Over the seat of a pump's outlet valve, this part guides the poppet, stops it after 6 mm of lift, backs its spring and lets the water out sideways. Measured up from the seat's base, it stands on a 56 mm wide shoulder at 11 mm, round a 49 mm lip undercut to 47.6 mm up to 12.5 mm; the closed poppet is 40 mm across up to 18 mm, has a stop shoulder at 20 mm and a 10 mm stem up to 40 mm, and its 28.5 mm spring presses with 32 N when 27 mm long. A cover at 49.15 mm holds everything down through a 31.5 x 16.3 mm disc spring, 1.15 mm high as pressed, with 610 N; the bore around is 66 mm, the water is filtered and up to 40 °C, the valve works 800 times a minute, and 900 are needed a year.

Acetal slides well in water and doesn't corrode, and moulding gives guide, stop, windows and clips in one piece. Only the disc spring's seat is turned afterwards.

The cage narrows upwards from 55 mm to 35 mm. Four windows open from 17 mm up, so the mould draws along the axis with no undercut. The barbs that clip under the seat's lip have open notches above them for the same reason.

A guide hangs from the roof, with a bore of 10.3 mm that widens to 10.7 mm at its mouth for draft. It ends at 26 mm, where it stops the poppet's shoulder after 6 mm. The roof's inside at 45 mm gives the spring its 27 mm.

On top, a 0.5 mm rim centres the disc spring. A slot 3 mm wide and 1 mm deep lets water in and out above the stem, which would otherwise pump against a closed space.

The part in FreeCAD (millimetres):

```python
"""Outlet cage."""

from math import hypot, radians, tan
import FreeCAD as App
import Part
from FreeCAD import Vector

OUTLET = dict(bore=34, seat=56, room=66, spring=28.5, wire=2.5, free=32, disc=(31.5, 16.3, 0.8, 1.85))  # 32 N
SEAT_L = 14
SEAT_STEP = 11
POPPET_BACK = 18
VALVE_H = 48
CAGE_WALL = 3
LIFT = 6
VALVE_STEM = 10
SEAT_LEDGE, BARB, BARB_Z = 3.5, 0.4, 12.3  # four barbs of the cage catch under the seat's lip
CAGE_RIM, DISC_PLAY = 0.5, 0.6  # a rim on the cage centres the disc spring


def polygon(points):
    return Part.makePolygon(points + points[:1])


def turn(*points):
    profile = Part.Face(polygon([Vector(x, 0, z) for x, z in points]))
    return profile.revolve(Vector(0, 0, 0), Vector(0, 0, 1), 360)


def bar(points, half):
    """An XZ profile, extruded to y = -half and y = half."""
    profile = Part.Face(polygon([Vector(x, -half, z) for x, z in points]))
    return profile.extrude(Vector(0, 2 * half, 0))


def cage_room(valve):
    """The inside of a valve cage, with the guide boss hanging in it."""
    low, high, stop, roof = valve["seat"] / 2 - SEAT_LEDGE + 0.15, valve["spring"] / 2 + 1, POPPET_BACK + 2 + LIFT, VALVE_H - CAGE_WALL
    guide, top = VALVE_STEM / 2 + 0.15, VALVE_H + CAGE_RIM
    return turn((0, SEAT_STEP), (low, SEAT_STEP), (low, SEAT_L), (low - 0.1, 17), (high, roof), (guide + 3, roof), (guide + 2.5, stop), (guide + 0.2, stop), (guide, top), (0, top))


def barb_notch(valve):
    """The open way over a cage's barb."""
    lip = valve["seat"] / 2 - SEAT_LEDGE
    sides = Part.Face(polygon([Vector(0, y, z) for y, z in [(-6, BARB_Z), (6, BARB_Z), (6.4, 30), (-6.4, 30)]]))
    sides = sides.extrude(Vector(lip + 1, 0, 0))
    return bar([(lip - 1, BARB_Z), (lip + 0.2, BARB_Z), (lip + 0.6, 30), (lip - 1.4, 30)], 8).common(sides)


def cage_window(high):
    """A side window that widens by 1 degree on its way up."""
    x0, y0, x1, y1 = high - 2, 0.55 * high, 45, 37
    grow = VALVE_H * tan(radians(1))
    slope = (y1 - y0) / (x1 - x0)
    u0, v0 = x0 - grow, y0 + grow * (hypot(1, slope) - slope)
    u1, v1 = x1 + grow, y1 + grow * (hypot(1, slope) + slope)
    z0, z1 = 17, 17 + VALVE_H
    bottom = polygon([Vector(x0, -y0, z0), Vector(x1, -y1, z0), Vector(x1, y1, z0), Vector(x0, y0, z0)])
    top = polygon([Vector(u0, -v0, z1), Vector(u1, -v1, z1), Vector(u1, v1, z1), Vector(u0, v0, z1)])
    return Part.makeLoft([bottom, top], True, True)


def cage_moulding(valve):
    low, high, lip = valve["seat"] / 2 - 0.3, valve["spring"] / 2 + 1, valve["seat"] / 2 - SEAT_LEDGE
    barb = bar([(lip + 0.2, SEAT_STEP), (lip + 1, SEAT_STEP), (lip + 1, BARB_Z), (lip - BARB, BARB_Z), (lip - BARB, BARB_Z - 0.4)], 6)
    window = cage_window(high)
    notch = barb_notch(valve)
    part = turn((0, SEAT_STEP), (low, SEAT_STEP), (low - 0.1, 17), (high + 2.2, VALVE_H + CAGE_RIM), (0, VALVE_H + CAGE_RIM))
    part = part.cut(cage_room(valve))
    for angle in range(0, 360, 90):
        part = (
            part.cut(window.rotated(Vector(0, 0, 0), Vector(0, 0, 1), angle))
            .fuse(barb.rotated(Vector(0, 0, 0), Vector(0, 0, 1), angle))
            .cut(notch.rotated(Vector(0, 0, 0), Vector(0, 0, 1), angle))
        )
    vent = Part.makeBox(2 * high + 10, 3, 2, Vector(-high - 5, -1.5, VALVE_H - 1))  # vents the guide
    return part.cut(vent)


valve = OUTLET

disc_seat = Part.makeCylinder((valve["disc"][0] + DISC_PLAY) / 2, 60, Vector(0, 0, VALVE_H))

result = cage_moulding(valve).cut(disc_seat).removeSplitter()
Part.show(result)
```
